The seed hopper of a small robot stands between two brackets under a solar roof. To fill it, the farmer slackens two thumb nuts and takes it out forwards, without tools. This is the left bracket, one a year.

From its fixing screw on the deck:
- The M5 screw goes down into a 20 mm wide cross tube, 60 mm left of the machine's centre line.
- The hopper is a 90 mm pipe on the centre line, its axis 58 mm ahead.
- Two M4 studs stick out of the pipe's side, 82.5 and 138.5 mm above the deck. A 2 mm nut on each keeps the bracket off the pipe.
- A thumb nut, 12 mm across, clamps the lower stud.
- The roof's frame, under which the hopper leaves at the front, is 18 mm above the hopper's top. The panel straight above the hopper is 37 mm away.
- Hopper, meter and seed weigh about 1.2 kg. Allow double for bumps.
- Dew and dust.

The hopper can rise only 37 mm before it meets the panel, and must stay under 18 mm to pass the frame, so it cannot be lifted straight out. The bracket holds each stud in a 4.5 mm slot that rises forwards at 45° and opens at the front edge. The hopper climbs 7 mm, is free, and slides away. Its own weight keeps the studs at the bottom of the slots until the thumb nut is tight.

I laser-cut it from 2 mm S235, fold the foot outward and zinc plate it. The blade stands 47 mm from the centre line, against the spacer nuts, and the foot reaches out to the screw at 60 mm. The foot is 20 mm wide, like the tube below.

The load is 12 N a side, 58 mm ahead. At the 20 mm wide root that gives 0.7 N m ÷ 133 mm³ = 5 MPa.

CAD program (FreeCAD, mm):

```python
"""Left stay. x runs to the rear, y up and z toward the centre line; the fixing screw's axis meets the deck at (110, 127.5, -13)."""

import math
import FreeCAD as App
import Part
from FreeCAD import Vector

SHEET_T = 1.5
TUBE = 20
FRAME_TOP = 126
FRONT_Y = 110
M4 = 4.5
M5 = 5.5
HOPPER_Y = 52
HOPPER_Z = 176
HOPPER_D = 90
STAY_T, STAY_GAP, STAY_AHEAD, STAY_BEHIND, STAY_TOP, STAY_FOOT, STAY_BOLT_X, STAY_SCREW_Z = 2, 2, 7, 12, 282, 21, 60, (210, 266)
STAY_X = HOPPER_D / 2 + STAY_GAP
DECK_TOP = FRAME_TOP + SHEET_T


def plate(corners, thickness):
    """A flat piece from its corners (u, v) or (u, v, radius)."""
    points = [Vector(p[0], p[1], 0) for p in corners]
    piece = Part.Face(Part.makePolygon(points + points[:1])).extrude(Vector(0, 0, thickness))
    for u, v, r in (p for p in corners if len(p) == 3):
        middle = Vector(u, v, thickness / 2)
        piece = piece.makeFillet(r, [e for e in piece.Edges if e.CenterOfMass.distanceToPoint(middle) < 0.001])
    return piece


def bent_strip(bend_y, foot_end, thickness, x):
    """The edge view of bent sheet; the bend has an inside radius of one thickness."""
    inner, outer = thickness, 2 * thickness
    bend_z = outer
    c = math.sqrt(0.5)
    a = Vector(x, bend_y, 0)
    b = Vector(x, bend_y - outer, bend_z)
    d = Vector(x, bend_y - outer, foot_end)
    e = Vector(x, bend_y - inner, foot_end)
    f = Vector(x, bend_y - inner, bend_z)
    g = Vector(x, bend_y, thickness)
    edges = [
        Part.Arc(a, Vector(x, bend_y - outer * c, bend_z - outer * c), b).toShape(),
        Part.LineSegment(b, d).toShape(),
        Part.LineSegment(d, e).toShape(),
        Part.LineSegment(e, f).toShape(),
        Part.Arc(f, Vector(x, bend_y - inner * c, bend_z - inner * c), g).toShape(),
        Part.LineSegment(g, a).toShape(),
    ]
    return Part.Face(Part.Wire(edges))


def slot(length, width, thickness):
    """A slot along x, centred on the origin; length is between the centres of its ends."""
    h, r = length / 2, width / 2
    edges = [
        Part.LineSegment(Vector(-h, -r, 0), Vector(h, -r, 0)).toShape(),
        Part.Arc(Vector(h, -r, 0), Vector(h + r, 0, 0), Vector(h, r, 0)).toShape(),
        Part.LineSegment(Vector(h, r, 0), Vector(-h, r, 0)).toShape(),
        Part.Arc(Vector(-h, r, 0), Vector(-h - r, 0, 0), Vector(-h, -r, 0)).toShape(),
    ]
    return Part.Face(Part.Wire(edges)).extrude(Vector(0, 0, thickness))


STAY_BEND_Z = DECK_TOP + 2 * STAY_T
STAY_EDGE = [(FRONT_Y + TUBE / 2, STAY_BEND_Z + 12, 5), (HOPPER_Y + STAY_BEHIND, HOPPER_Z + 18, 15), (HOPPER_Y + STAY_BEHIND, STAY_TOP, 5), (HOPPER_Y - STAY_AHEAD, STAY_TOP, 2),
             (HOPPER_Y - STAY_AHEAD, HOPPER_Z - 2, 10), (FRONT_Y - TUBE / 2, STAY_BEND_Z + 6, 5)]


def stay_blade(root):
    """The stay's flat part down to y = root. Its slots rise to the front: the hopper lifts out of them and leaves under the roof"""
    blade = plate([(FRONT_Y - TUBE / 2, root), (FRONT_Y + TUBE / 2, root), *STAY_EDGE], STAY_T)
    cutter = slot(math.hypot(2 * STAY_AHEAD, 2 * STAY_AHEAD), M4, STAY_T)
    cutter = cutter.rotated(Vector(0, 0, 0), Vector(0, 0, 1), -45)
    for z in STAY_SCREW_Z:
        blade = blade.cut(cutter.translated(Vector(HOPPER_Y - STAY_AHEAD, z + STAY_AHEAD, 0)))
    return blade


def make_right_stay():
    """The left stay's mirror image; its foot is bent outward, toward +z."""
    foot = bent_strip(STAY_BEND_Z, STAY_FOOT, STAY_T, FRONT_Y - TUBE / 2).extrude(Vector(TUBE, 0, 0))
    stay = stay_blade(STAY_BEND_Z).fuse(foot).removeSplitter()
    hole = Part.makeCylinder(M5 / 2, 4 * STAY_T, Vector(FRONT_Y, DECK_TOP - 2 * STAY_T, STAY_BOLT_X - STAY_X), Vector(0, 1, 0))
    return stay.cut(hole)


result = make_right_stay().mirror(Vector(0, 0, 0), Vector(0, 0, 1))
Part.show(result)
```
